On the steered front axle of a small robot car, a plate lies on the plastic axle beam and takes the servo horn and the hinge of a long sensor arm. Sizes are in mm from the pivot, x rearward. The horn is tapped M3 at (0, ±15), and its centre screw has a 5.6 head. Two hinge blocks, 13 long and reaching from y 8.5 to 28 on each side, stand at x −33 with M3 screws at y ±18.5. Each must also be held square by a 2.5 pin at y ±24.5. The arm's tongue, 16.8 wide, strikes the plate at x −37.5 and −25.7 at the ends of its swing, with up to 60 N when the car is lifted. Steering torque peaks at 1 N m. The club builds a single car each year.

The plate needs a hard, flat face for the arm's stops and firm holes for the pins. Phenolic laminate gives both at low weight, and it mills cleanly from 2 mm sheet.

It is 56 mm wide, to the outer ends of the hinge blocks, and runs from x 12 forward to −58, narrowing to 42 mm at the nose. Both stop points lie where the beam backs it.

Steering torque passes through the two horn screws: 1 N m over 30 mm is 33 N each, about 5.5 MPa on the hole's wall.

The pin holes are reamed to 2.48 mm for a press fit. A pin cannot work out either, since beam and block shut it in. Screw holes are 3.4 mm. The 6.5 mm centre hole lets the horn's screw head seat against the horn itself and not on the plate.

CAD program (build123d, mm):

```python
"""Centre plate."""

from build123d import *

SIDES = (-1, 1)  # left, right
M3_CLEAR = 3.4
DOWEL_D = 2.5
DOWEL_TIGHT = 0.02
PLATE_T, PLATE_HALF, PLATE_REAR, PLATE_WAIST, PLATE_NOSE_X, PLATE_NOSE_Y = 2, 28, 12, -40, -58, 21
HORN_SCREW_Y = 15
HORN_ACCESS = 6.5  # for the spline's screw
HINGE_X = -33
BLOCK_Y = 8.5
BLOCK_SCREW = 10
BLOCK_DOWEL = 16
HORN_SCREWS = [(0, side * HORN_SCREW_Y) for side in SIDES]
BLOCK_SCREWS = [(HINGE_X, side * (BLOCK_Y + BLOCK_SCREW)) for side in SIDES]
BLOCK_DOWELS = [(HINGE_X, side * (BLOCK_Y + BLOCK_DOWEL)) for side in SIDES]


def both_sides(half):
    return [(x, -y) for x, y in half] + half[::-1]


with BuildPart() as plate:
    with BuildSketch() as outline:
        Polygon(*both_sides([(PLATE_NOSE_X, PLATE_NOSE_Y), (PLATE_WAIST, PLATE_HALF), (PLATE_REAR, PLATE_HALF)]), align=None)
        fillet(outline.vertices(), 3)
    extrude(amount=PLATE_T)
    Hole(HORN_ACCESS / 2)
    with Locations(*HORN_SCREWS, *BLOCK_SCREWS):
        Hole(M3_CLEAR / 2)
    with Locations(*BLOCK_DOWELS):
        Hole((DOWEL_D - DOWEL_TIGHT) / 2)  # the dowel is shut in between beam and block

result = plate.part
```
